The last compound gear of a servo drives the output wheel, so it has the heaviest teeth of the loose gears. Heights are from the gear deck, distances from its own axis.

- Pin: 1.5 mm, fixed. The gear below ends at 4.5; a boss 3.5 across comes down from the roof to 10.25.
- Driven from 9.45 away: 10 teeth, module 0.45, 25°, shift +0.25, height 8.05 to 11.35.
- Drives a wheel 11.1 away on the opposite side: 27 teeth, module 0.6, 25°, shift -0.2, height 4.3 to 8.5. Above that wheel its shaft has a radius of 3.35.
- Roof at 12.7.
- Output torque 0.21 N m at stall, reversing; 151 rpm; damp air, greased.
- It's fitted last, from above.
- 60,000 a year.

The tooth load decides this part: 210 / 3 = 70 N before friction losses, on a common face of 3.95 mm, which gives about 62 MPa at the root for module 0.6. I use PA6-GF30, with roughly 110 MPa when damp. At 25° and with a shift of +0.2, ten teeth are free of undercut.

The 32-tooth wheel sits on top of the pinion and passes 0.35 mm over the output wheel. It is 15.1 mm across and clears the output's shaft by about 0.2 mm.

The roof's boss comes down below the top of the wheel, so I sink a recess 1.2 mm deep into the wheel. The boss runs inside it, which costs no extra height. The web that is left is 1.3 mm thick.

The bore is 5.6 mm long and reamed to 1.53 mm after moulding.

The part in CadQuery (millimetres):

```python
"""Third gear. Its origin is on its axis at the pinion's underside, 4.55 above the gear deck; the output wheel lies toward +Y."""

import math
import cadquery as cq

LEAD_IN = 0.3
INSIDE_R = 0.3
MESH_3, MESH_4 = (0.45, 10, 32, 0.25, 25, 0.1), (0.6, 10, 27, 0.2, 25, 0.1)
ROOT_ROUND = 0.4  # height of the round root, in modules
WHEEL_3_W = 2.5
PINION_3_W = 4.3
PIN_D = 1.5
BORE_CHAMFER = 0.15
RUN_PLAY = 0.03
WEB_RECESS = 1.2
WHEEL_3_RIM_R = 5.2


def polar(r, angle):
    return r * math.cos(math.radians(angle)), r * math.sin(math.radians(angle))


def tip_radius(module, teeth, shift):
    return module * (teeth / 2 + 1 + shift)


def gear_outline(module, teeth, shift, pressure_angle, backlash, phase):
    """Involute spur teeth, 2.25 modules deep, with round roots; one is centred at the angle phase."""
    alpha = math.radians(pressure_angle)
    base_r, tip_r = module * teeth / 2 * math.cos(alpha), tip_radius(module, teeth, shift)
    root_r = tip_r - 2.25 * module
    foot_r = root_r + ROOT_ROUND * module
    half_at_base = (math.pi / 2 + 2 * shift * math.tan(alpha) - backlash) / teeth + math.tan(alpha) - alpha
    first, last = (math.sqrt(max((r / base_r) ** 2 - 1, 0)) for r in (foot_r, tip_r))
    rolls = [first + (last - first) * math.sqrt(k / 4) for k in range(5)]
    flank = [(base_r * math.hypot(1, t), math.degrees(half_at_base - t + math.atan(t))) for t in rolls]
    if foot_r < base_r:
        flank = [(foot_r, flank[0][1]), *flank]
    step = 360 / teeth
    outline = cq.Workplane("XY").moveTo(*polar(foot_r, phase - flank[0][1]))
    for k in range(teeth):
        mid = phase + k * step
        rising = [polar(r, mid - half) for r, half in flank]
        falling = [polar(r, mid + half) for r, half in reversed(flank)]
        outline = (
            outline.spline(rising[1:], includeCurrent=True)
            .threePointArc(polar(tip_r, mid), falling[0])
            .spline(falling[1:], includeCurrent=True)
            .threePointArc(polar(root_r, mid + step / 2), polar(foot_r, mid + step - flank[0][1]))
        )
    return outline.close()


def pinion_outline(mesh, toward):
    """The pinion of a mesh, with a tooth toward its wheel."""
    module, teeth, _, shift, pressure_angle, _ = mesh
    return gear_outline(module, teeth, shift, pressure_angle, 0, toward)


def wheel_outline(mesh, toward):
    """The wheel of a mesh, with a gap toward its pinion."""
    module, _, teeth, shift, pressure_angle, backlash = mesh
    return gear_outline(module, teeth, -shift, pressure_angle, backlash, toward + 180 / teeth)


def pin_bore(bottom, top):
    """A gear's reamed bore, with a lead-in at the end that goes onto the pin."""
    r = (PIN_D + RUN_PLAY) / 2
    return (
        cq.Workplane("XZ")
        .polyline([(0, bottom), (r + LEAD_IN, bottom), (r, bottom + LEAD_IN), (r, top - BORE_CHAMFER), (r + BORE_CHAMFER, top), (0, top)])
        .close()
        .revolve(360, (0, 0), (0, 1))
    )


height = PINION_3_W + WHEEL_3_W
floor = height - WEB_RECESS

recess = (
    cq.Workplane("XZ")
    .polyline([(0, floor), (WHEEL_3_RIM_R - 0.2, floor), (WHEEL_3_RIM_R, height), (0, height)])
    .close()
    .revolve(360, (0, 0), (0, 1))
    .faces("<Z")
    .edges()
    .fillet(INSIDE_R)
)

wheel = wheel_outline(MESH_3, -90).extrude(WHEEL_3_W).translate((0, 0, PINION_3_W))

result = (
    pinion_outline(MESH_4, 90)
    .extrude(PINION_3_W)
    .union(wheel)
    .cut(recess)
    .cut(pin_bore(0, floor))
)
```
